A T-handle on top of the torch's post turns the M8 rod inside it. We lack the piece between handle and post: it guides the rod and stops it dropping through.

Datum is the post's top face. The post, in aluminium, closes there with a 14 mm wall and a 10 mm bore. Under the wall a 14 mm collar is pinned to the rod, its top touching the wall. The rod's end stands 29 mm above datum, and its top 17 mm is threaded; from there down into the collar it is plain, 8 mm across. The handle's hub, 14 mm across, has an M8 thread 18 mm deep and is screwed down hard on your part. The rod must then still turn freely in the post, with little end play. It is turned by hand between weld passes, outdoors. One per robot, 40 a year.

The handle has to be tight on the rod yet loose on the post, so the bush is a spacer slightly longer than the wall. Its journal is 14.2 mm long and stands on the collar; handle, bush and collar clamp into one turning stack with 0.2 mm of end play over the 14 mm wall.

The journal is 9.94 mm across in the 10 mm bore, and an 8.1 mm hole passes the rod. Brass turns easily and runs well on aluminium, but in the wet the two metals corrode the post's bore, and with 0.03 mm a side the journal would soon bind. So the journal and the post's two faces that head and collar run on get water-resistant grease at assembly, and again once a year.

The head's height follows from the rod's thread. The rod stands 29 mm high and is threaded for 17, so a hub lower than 12 mm would jam where the thread ends before it clamped; the handle's own thread, 18 deep, would allow 11. A 14 mm head puts the hub at 14.2 mm, with 14.8 mm of thread engaged and 2.2 mm spare. At 20 mm across, it covers the hub and rests on the post if the rod is pushed down. The bush is turned from bar and blackened.

CAD program (CadQuery, mm):

```python
"""Key bush. z points up; the datum, the post's top face, is at z = 128."""

import cadquery as cq

POST_Z = (-71, 128)
POST_WALL_Z = 114
Z_JOURNAL = 10
KEY_BUSH = (20, 14)

KEY_Z = POST_Z[1] + 0.2 + KEY_BUSH[1]

r, under = (Z_JOURNAL - 0.06) / 2, POST_Z[1] + 0.2
result = (
    cq.Workplane("XZ")
    .polyline([(4.05, POST_WALL_Z), (r - 0.3, POST_WALL_Z), (r, POST_WALL_Z + 0.3), (r, under), (KEY_BUSH[0] / 2, under), (KEY_BUSH[0] / 2, KEY_Z), (4.05, KEY_Z)])
    .close()
    .revolve(360, (0, 0, 0), (0, 1, 0))
)
```
